- Fixed near the end of a wiper spindle's lever, it is the ball on which a link pulls and pushes.
- Lever: 6 mm steel with a 12 mm hole.
- Ball centre: 11 mm above the lever's face.
- Socket on the ball: plastic, seat 16.1 mm, mouth 15.5 mm, tilting up to 8°. Its roof lies 6.3 mm above the ball's centre, and grease needs a pocket there.
- The socket's rim, 26 mm across, ends 5 mm below the centre. Under it a foam ring, 28 mm outside with a 16 mm bore, should be squeezed from 5 to 3.5 mm.
- Worst load: 2 kN sideways, with a blade frozen to the glass.
- Salt water may reach the lever side.
- 60,000 a year.

The socket fixes a 16 mm ball; what remains is to hold it firmly 11 mm above the lever. A 12 mm neck leaves the mouth room to tilt. It bends 8.5 mm below the ball's centre, with 17 Nm: 100 MPa, which is modest.

At the foot a 26 mm collar bears on the lever, so that bending does not work the tail loose. The collar is 2.5 mm high, which leaves the foam ring exactly its 3.5 mm. The 12 mm tail passes through the lever and is peened to a 15 mm head on the far side.

The ball is cut flat 5.5 mm above its centre and leaves 0.8 mm for grease under the roof.

Cold heading suits 60,000 pieces of this shape. The steel is 23MnB4; the ball is turned after heading, and the piece is zinc plated before it is peened.

The part in FreeCAD (millimetres):

```python
"""Ball stud."""

import math

import FreeCAD as App
import Part
from FreeCAD import Vector

LEVER_T = 6
BALL_D = 16
BALL_TOP = 5.5
BALL_Z = 11
NECK_IN, NECK_R, STUD_D, COLLAR_D, COLLAR_H, PEEN_H, PEEN_LAP = 2, 1, 12, 26, 2.5, 2, 1.5
PEEN_R = 1

t = LEVER_T
neck = BALL_D / 2 - NECK_IN
peen = STUD_D / 2 + PEEN_LAP


def arc(start, centre, radius, angle, end):
    a = math.radians(angle)
    mid = centre + Vector(radius * math.cos(a), 0, radius * math.sin(a))
    return Part.Arc(start, mid, end).toShape()


# The half section of the peened tail, collar and neck, turned about z
peen_start = Vector(peen - PEEN_R, 0, -t - PEEN_H)
peen_end = Vector(peen, 0, -t - PEEN_H + PEEN_R)
neck_start = Vector(neck + NECK_R, 0, COLLAR_H)
neck_end = Vector(neck, 0, COLLAR_H + NECK_R)

edges = [Part.makeLine(Vector(0, 0, -t - PEEN_H), peen_start)]
edges.append(arc(peen_start, Vector(peen - PEEN_R, 0, -t - PEEN_H + PEEN_R), PEEN_R, -45, peen_end))
edges += Part.makePolygon([
    peen_end,
    Vector(peen, 0, -t),
    Vector(STUD_D / 2, 0, -t),
    Vector(STUD_D / 2, 0, 0),
    Vector(COLLAR_D / 2, 0, 0),
    Vector(COLLAR_D / 2, 0, COLLAR_H),
    neck_start,
]).Edges
edges.append(arc(neck_start, Vector(neck + NECK_R, 0, COLLAR_H + NECK_R), NECK_R, 225, neck_end))
edges += Part.makePolygon([
    neck_end,
    Vector(neck, 0, BALL_Z),
    Vector(0, 0, BALL_Z),
    Vector(0, 0, -t - PEEN_H),
]).Edges
stud = Part.Face(Part.Wire(edges)).revolve(Vector(0, 0, 0), Vector(0, 0, 1), 360)

# The ball, with its top cut flat
ball = Part.makeSphere(BALL_D / 2, Vector(0, 0, BALL_Z)).cut(
    Part.makeBox(2 * BALL_D, 2 * BALL_D, BALL_D, Vector(-BALL_D, -BALL_D, BALL_Z + BALL_TOP))
)

result = stud.fuse(ball).removeSplitter()
Part.show(result)
```
